A robot's circuit boards lie under an opening in its top plate. The cover over them parts along x = 0, so that a leg's cable can be lifted out with its plugs still on. This piece is one side of that cover, and one drawing must serve both sides, turned half round. Four are needed a year.

- Opening: 68 × 266 mm, centred on the datum, with side pockets out to x = ±42.5.
- Threads in the plate: M2.5 at (38.5, ±45) and (12, ±137.5).
- Cables: eight rubber grommets on x = 0, at y = ±26.5, ±40.5, ±93.5 and ±107.5, each made for a 10 mm hole in a 1.5 mm panel.
- Neighbours on the plate: hip arms from x = 45 outward, a radio from y = 144.
- Under the seam: a clear strip, 24 × 265 × 1 mm and notched round the grommets. It is a separate piece, glued under one side of the cover; the other side lies on it.
- The boards should be visible without opening it. Sand and splashes fall on it.

Clear polycarbonate lets the boards be seen and doesn't shatter when a stone hits it. The piece is flat, so a router cuts it complete from 1.5 mm sheet, the thickness that the grommets grip. A laser would brown and char the edges of polycarbonate.

It measures 43.8 × 284 mm. Its long edge at x = 44 covers the opening's pockets by 1.5 mm and stays 1 mm off the hip arms. Its end at y = 142 laps the plate by 9 mm and clears the radio by 2 mm.

Each cable port is a 10 mm circle cut through by the seam, so each side holds half of every grommet. The edge stops 0.2 mm short of x = 0, which leaves a 0.4 mm gap between two pieces and keeps them from binding. The strip under the seam catches the sand and splashes that enter this gap. Ports and screws lie symmetrically about the centre, so the same piece fits either side. Four 2.9 mm holes take the M2.5 screws.

The model, in CadQuery:

```python
"""Lid half. The harnesses' grommets lie in the seam, so that a leg comes off with its plugs."""

import cadquery as cq

POSE = {"L1": (24, 101), "L2": (17, 118), "L3": (-4, 116), "L4": (-16, 118),
        "R1": (19, 98), "R2": (18, 119), "R3": (-10, 128), "R4": (-22, 119)}  # forward swing, knee bend
LEGS = list(POSE)
CLEAR = {2: 2.1, 2.5: 2.9, 3: 3.4, 4: 4.5, 5: 5.5}
LID = (88, 284)
LID_T = 1.5
LID_SEAM = 0.4
LID_PORT_Y = 7
LID_PORT_D = 10
DRIVER_PITCH = 67


def corners(x, y):
    return [(i * x, j * y) for j in (-1, 1) for i in (-1, 1)]


LID_SCREWS = corners(38.5, 45) + corners(12, 137.5)


def side(leg):
    return 1 if leg[0] == "R" else -1


def row(leg):
    return int(leg[1]) - 2.5


LID_PORTS = [(0, row(leg) * DRIVER_PITCH - side(leg) * LID_PORT_Y) for leg in LEGS]

half = (
    cq.Workplane("XY", origin=(LID_SEAM / 2, 0, 0))
    .box(LID[0], LID[1], LID_T, centered=(False, True, False))
)

lid = (
    cq.Workplane("XY")
    .box(LID[0], LID[1], LID_T, centered=(True, True, False))
    .edges("|Z").fillet(6)
    .faces(">Z").workplane(origin=(0, 0, 0))
    .pushPoints(LID_SCREWS).hole(CLEAR[2.5])
    .pushPoints(LID_PORTS).hole(LID_PORT_D)
    .intersect(half)
)

result = lid
```
